This link turns a robot arm through 90°, from the elbow joint's gear to the forearm tube. The datum is the point where the gear's axis Z crosses the tube's axis X.

- Gear side: face at Z 54, meeting a Ø90 housing. The gear's flange has a Ø82 pilot, 2 long, twelve M3 screws on a 76 circle, the first 15° from X, and a 3 mm dowel on that circle toward Y. The housing's rim has a notch that marks the joint's zero: with the arm straight it stands toward X, and the link needs its mate there.
- Tube side: face at X 60, meeting a Ø80 tube. Its fitting has a Ø70 pilot, 2 long, eight M3 screws on a 64 circle, the first 22.5° from Z, and a 3 mm dowel toward Y.
- All screws come from the neighbours' sides and reach 6 below the pilots.
- Three leads with 7 mm wide plugs pass through.
- Peak load: 107 N·m about Z.
- The upper arm swings past at Z 69.
- Dust and splashes; 1,500 a year.

The link has to be a hollow bend with two accurate faces, stiff and closed to water. I cast it in A356 by gravity on a sand core, treat it to T6 and mill both faces. The hollow widens behind each face, so a steel core could not be drawn. Its corners behind both faces have a 2 mm fillet: left sharp, where the 3.5 mm wall meets 13 mm of metal, the casting could tear as it cools. On the inside of the bend the hollow's two ends would meet in one more sharp edge, with only 4 mm of metal outside it. A 10 mm radius joins them there and leaves 8 mm.

The outside runs smoothly from Ø90 to Ø80, with a rounded back and no ledge at either neighbour. The wall is 3.5 mm. At the Ø80 end, 107 N·m gives 107,000 × 40 / 617,000 = 6.9 MPa, so casting sets the wall and not strength.

Behind each face the metal is 13 mm thick. The pilot takes 2, and the M3 holes are threaded for 7 and drilled to 8, which leaves 3 mm closed below them. Openings of Ø66 and Ø54 let the plugs through. A small notch is milled in the rim of the gear face.

The part in build123d (millimetres):

```python
"""Elbow."""

import functools
import math
from dataclasses import dataclass
from build123d import *

EDGE = 0.3
WALL = 3.5
FACE_RING, PILOT_DEPTH = 13, 2                           # a link's bolting face
DOWEL_D = 3
DOWEL_SUNK = 5
DOWEL_FIT = 0.03
DOWEL_ANGLE = 90
MARK_D = 1.5
MARK_DEPTH = 0.6
MATE_LENGTH = 2
SEAL_GROOVE = 1.55
SEAL_GAP = 0.25
CORD_DROP = 2.5
SHELF = 7
CHAMBER_WALL = 3.25
HEAD_SINK = 3.3
CAST_FILLET = 2
LIP = 1
SPACER = 4
CAM_SPIGOT = 1.5
SHAFT_FLANGE = 3
FRAME_WALL = 2
CARRIER_PLATE = 5
CARRIER_WEB = 1.5
SPRING = 1
CARRIER_HUB, PILOT_WALL = 3, 1                           # round the rear bearing, and round the relief over the winding
EAR_R = 3.6
MOTOR_PLAY = 0.9                                         # a side, from the brake carrier to the milled faces of the motor room
FLUTE_RUNOUT = 2
PILLAR_CIRCLE = 27.5
BOARD_R = 31
CAP_SCREW_INSET = 4
CAP_RIM = 1.5
CAP_PLAY = 0.2
BOSS_R = 4.3
GATE_FLAT = 0.6                                          # on the cap's rim, under the ring: keeps the gate's vestige off the housing
ELBOW_REACH, ELBOW_FULLNESS, ELBOW_SECTIONS = 60, 3, 13
ELBOW_THROAT = 10                                        # joins the hollow's two ends on the inside of the bend
PITCH = {2: 0.4, 2.5: 0.45, 3: 0.5, 4: 0.7, 6: 1}
M3_THREAD = 7
TOP = (Align.CENTER, Align.CENTER, Align.MAX)


@dataclass(frozen=True)
class Joint:
    """One size of joint. z runs from the output seam to the cap, and the side port points along +x."""
    name: str
    r: float                # housing
    out: float              # seam to the port's axis
    port: float             # axis to the port's face
    length: float
    opening: float          # radius of the cable way in a bolting face
    gear: int               # strain wave size
    gear_r: float
    bolts: int
    bolt_r: float           # ring of screws on the output
    bolt_length: int
    brim: float             # top of the flexspline's brim
    outer_top: float        # top of the output bearing's outer ring
    spline_z: float         # underside of the circular spline
    shelf: float            # its top, on the housing's shelf
    spline_r: float
    spline_screws: int
    spline_bolt_r: float
    spline_bolt_length: int
    cup_r: float            # flexspline
    nose_r: float           # the motor frame's pilot
    floor: float            # floor of the motor frame
    stator_r: float
    gap_r: float            # air gap
    stack: float
    rotor_hub: float        # stands out toward the rear bearing
    bearing: tuple          # number, bore, outside, width, inner ring's outside
    shaft_seal: tuple       # bore, outside, width
    tube_seal: tuple        # bore, outside, width
    output_seal: tuple      # AS568 size, free bore
    cam_r: float            # bore of the wave generator's flexible bearing
    flange_r: float         # the motor shaft's flange, inside that bore
    cam_screw: float
    cam_bolt_r: float
    relief: bool            # the carrier's pilot is hollowed over the winding
    brake_r: float
    tie_length: int

    bore = property(lambda j: j.r - WALL)
    chamber = property(lambda j: j.r - CHAMBER_WALL)
    seal_r = property(lambda j: j.chamber - SEAL_GAP)
    seal_seat = property(lambda j: j.seal_r + SEAL_GROOVE)
    shelf_top = property(lambda j: j.shelf + SHELF)
    shaft_r = property(lambda j: j.bearing[1] / 2)
    shaft_bore = property(lambda j: j.tube_r + 0.5)
    seat_r = property(lambda j: j.bearing[2] / 2)
    collar_r = property(lambda j: j.bearing[4] / 2 - 0.1)
    tube_r = property(lambda j: j.tube_seal[0] / 2)
    tube_seat = property(lambda j: j.tube_r - 0.5)
    tube_bore = property(lambda j: j.tube_r - 1.5)
    front_bearing = property(lambda j: j.floor - j.bearing[3])
    nose = property(lambda j: j.front_bearing - LIP - j.shaft_seal[2])
    shaft_end = property(lambda j: j.nose - 0.5 - SHAFT_FLANGE)
    seal_floor = property(lambda j: j.shaft_end + CAM_SPIGOT + j.tube_seal[2])
    stack_z = property(lambda j: j.floor + SPACER)
    rear_bearing = property(lambda j: j.stack_z + j.stack + j.rotor_hub)
    spring_z = property(lambda j: j.rear_bearing + j.bearing[3])
    brake_z = property(lambda j: j.spring_z + SPRING + CARRIER_WEB)
    frame_top = property(lambda j: j.brake_z - CARRIER_PLATE)
    frame_r = property(lambda j: j.stator_r + FRAME_WALL)
    frame_seat = property(lambda j: j.frame_r + 0.5)
    lead_slot = property(lambda j: j.stator_r - 2)
    relief_radii = property(lambda j: (j.seat_r + CARRIER_HUB, j.stator_r - PILOT_WALL))
    tie_r = property(lambda j: j.stator_r + 5)
    carrier_r = property(lambda j: max(j.frame_r, BOARD_R))
    flute_r = property(lambda j: j.tie_r + EAR_R + MOTOR_PLAY)
    flute_floor = property(lambda j: j.frame_top - FLUTE_RUNOUT)
    boss_face = property(lambda j: j.carrier_r + MOTOR_PLAY)
    bosses_milled = property(lambda j: j.cap_screw_r - BOSS_R < j.boss_face)
    cord_z = property(lambda j: j.shelf_top - CORD_DROP)
    brim_r = property(lambda j: j.bolt_r - 4.5)
    brim_pilot = property(lambda j: j.bolt_r - 3)
    roller_r = property(lambda j: j.bolt_r - 6.5)
    spline_pilot = property(lambda j: j.spline_bolt_r - 2.3)
    spline_thread = property(lambda j: j.spline_z - (j.shelf_top - HEAD_SINK - j.spline_bolt_length) + 1.2)
    cap_screw_r = property(lambda j: j.r - CAP_SCREW_INSET)
    disc_r = property(lambda j: min(j.brake_r - 6, PILLAR_CIRCLE - 5.5))
    land_r = property(lambda j: j.r - 3.5)
    cap_flat = property(lambda j: j.r - CAP_RIM - CAP_PLAY - GATE_FLAT)
    port_face = property(lambda j: Plane((j.port, 0, j.out), x_dir=(0, 0, -1), z_dir=(1, 0, 0)))


LARGE = Joint("Large", r=45, out=60, port=54, length=110, opening=33,
              gear=20, gear_r=41, bolts=12, bolt_r=38, bolt_length=30, brim=7.5, outer_top=22, spline_z=25.5, shelf=34,
              spline_r=35, spline_screws=16, spline_bolt_r=31, spline_bolt_length=20, cup_r=25.5, nose_r=26.5,
              floor=47, stator_r=32.5, gap_r=19.5, stack=19, rotor_hub=1, bearing=(6804, 20, 32, 7, 23.8),
              shaft_seal=(24, 32, 4), tube_seal=(15, 21, 3), output_seal=("042", 82.27), cam_r=18.5, flange_r=17.3, cam_screw=2.5, cam_bolt_r=14.5,
              relief=True, brake_r=32, tie_length=50)
SMALL = Joint("Small", r=40, out=54, port=48, length=99.5, opening=27,
              gear=14, gear_r=35, bolts=8, bolt_r=32, bolt_length=25, brim=7.5, outer_top=17, spline_z=22.5, shelf=28.5,
              spline_r=25, spline_screws=8, spline_bolt_r=22, spline_bolt_length=16, cup_r=17.8, nose_r=18,
              floor=40.5, stator_r=27.5, gap_r=16.5, stack=14, rotor_hub=4, bearing=(6803, 17, 26, 5, 19.9),
              shaft_seal=(19, 27, 4), tube_seal=(12, 16, 3), output_seal=("040", 72.75), cam_r=12.5, flange_r=12.4, cam_screw=2, cam_bolt_r=10.5,
              relief=False, brake_r=24, tie_length=45)
ELBOW_GEAR_FACE = Plane.XY.offset(LARGE.port)
ELBOW_TUBE_FACE = Plane((ELBOW_REACH, 0, 0), x_dir=(0, 0, -1), z_dir=(1, 0, 0))


def outline(points):
    """A profile's corners; a third number breaks that corner by so much."""
    corners = []
    for before, (r, z, *size), after in zip(points[-1:] + points[:-1], points, points[1:] + points[:1]):
        for other in (before, after) if size else ():
            share = size[0] / math.dist((r, z), other[:2])
            corners.append((r + (other[0] - r) * share, z + (other[1] - z) * share))
        if not size:
            corners.append((r, z))
    return corners


def section(points, *rounded):
    """Half the section of a round piece, as radius and height; rounded: the corners that have a casting's fillet."""
    with BuildSketch(Plane.XZ) as sketch:
        Polygon(*outline(points), align=None)
        for corner in rounded:
            fillet(sketch.vertices().sort_by_distance(points[corner])[0], CAST_FILLET)
    return sketch.sketch


def polar(radius, angle):
    return radius * math.cos(math.radians(angle)), radius * math.sin(math.radians(angle))


def circle(radius, count, start=0):
    return [polar(radius, start + k * 360 / count) for k in range(count)]


def bore(plane, spots, d, depth):
    """Holes that go down from a plane."""
    with Locations(*[plane * Pos(x, y) for x, y in spots]):
        Cylinder(d / 2, depth, align=TOP, mode=Mode.SUBTRACT)


def tap(plane, spots, d, depth):
    """Blind threads, drilled two pitches deeper."""
    bore(plane, spots, d, depth)
    bore(plane, spots, d - PITCH[d], depth + 2 * PITCH[d])


def output_bolts(j):
    return circle(j.bolt_r, j.bolts, 180 / j.bolts)


def dowel_spot(j):
    return [polar(j.bolt_r, DOWEL_ANGLE)]


def mark_spot(radius, angle):
    return [polar(radius + MARK_D / 2 - MARK_DEPTH, angle)]


def dowel_hole(plane, spots, d, depth):
    """Reamed, and drilled one deeper."""
    bore(plane, spots, d, depth)
    bore(plane, spots, round(d) - 0.2, depth + 1)


def bolting_face(j, plane):
    """The face that takes an output flange or a tube spigot: pilot with lead-in, ring of M3, dowel hole."""
    pilot = [(0, -PILOT_DEPTH), (j.gear_r, -PILOT_DEPTH), (j.gear_r, -EDGE), (j.gear_r + EDGE, 0), (0, 0)]
    revolve(plane * section(pilot), Axis(plane.origin, plane.z_dir), mode=Mode.SUBTRACT)
    floor = plane.offset(-PILOT_DEPTH)
    tap(floor, output_bolts(j), 3, M3_THREAD)
    dowel_hole(floor, dowel_spot(j), DOWEL_D - DOWEL_FIT, DOWEL_SUNK)


def elbow_sections(wall=0):
    """Sections that fan round the inner corner, from the gear's face (along +z) to the forearm's (along +x)."""
    corner, faces = Vector(ELBOW_REACH, 0, LARGE.port), []
    for k in range(ELBOW_SECTIONS):
        t = k / (ELBOW_SECTIONS - 1)
        c, s = (abs(v) for v in polar(1, 90 * t))
        full = (c ** ELBOW_FULLNESS + s ** ELBOW_FULLNESS) ** (-1 / ELBOW_FULLNESS)
        throat = corner - Vector((ELBOW_REACH - LARGE.r) * c, 0, (LARGE.port - SMALL.r) * s)
        back = corner - Vector((ELBOW_REACH + LARGE.r) * c, 0, (LARGE.port + SMALL.r) * s) * full
        across = (throat - back).normalized()
        width = LARGE.r + (SMALL.r - LARGE.r) * t * t * (3 - 2 * t)
        depth = max((throat - back).length / 2, width)
        plane = Plane((throat + back) / 2, x_dir=across, z_dir=across.cross(Vector(0, 1, 0)))
        faces.append(Face(Wire([Edge.make_ellipse(depth - wall, width - wall, plane)])))
    return faces


@functools.cache
def elbow_skin():
    with BuildPart() as skin:
        loft(elbow_sections())
    return skin.part


@functools.cache
def elbow_room(past=1):
    with BuildPart() as room:
        loft(elbow_sections(WALL))
        # Both ends and the radius between them are one smooth surface, so that the casting's fillet runs round in one piece
        with BuildSketch(Plane.XZ.offset(-LARGE.r)):
            with Locations((ELBOW_REACH - FACE_RING, LARGE.port - FACE_RING)):
                RectangleRounded(4 * LARGE.r, 4 * LARGE.r, ELBOW_THROAT, align=(Align.MAX, Align.MAX))
        extrude(amount=2 * LARGE.r, mode=Mode.INTERSECT)
        fillet(room.edges().filter_by(GeomType.BSPLINE), CAST_FILLET)
        for j, face in ((LARGE, ELBOW_GEAR_FACE), (SMALL, ELBOW_TUBE_FACE)):
            with BuildSketch(face.offset(-FACE_RING - 1)):
                Circle(j.opening)
            extrude(amount=FACE_RING + 1 + past)
    return room.part


with BuildPart() as part:
    add(elbow_skin())
    add(elbow_room(), mode=Mode.SUBTRACT)
    bolting_face(LARGE, ELBOW_GEAR_FACE)
    bolting_face(SMALL, ELBOW_TUBE_FACE)
    bore(ELBOW_GEAR_FACE, mark_spot(LARGE.r, 0), MARK_D, MATE_LENGTH)

result = part.part
```
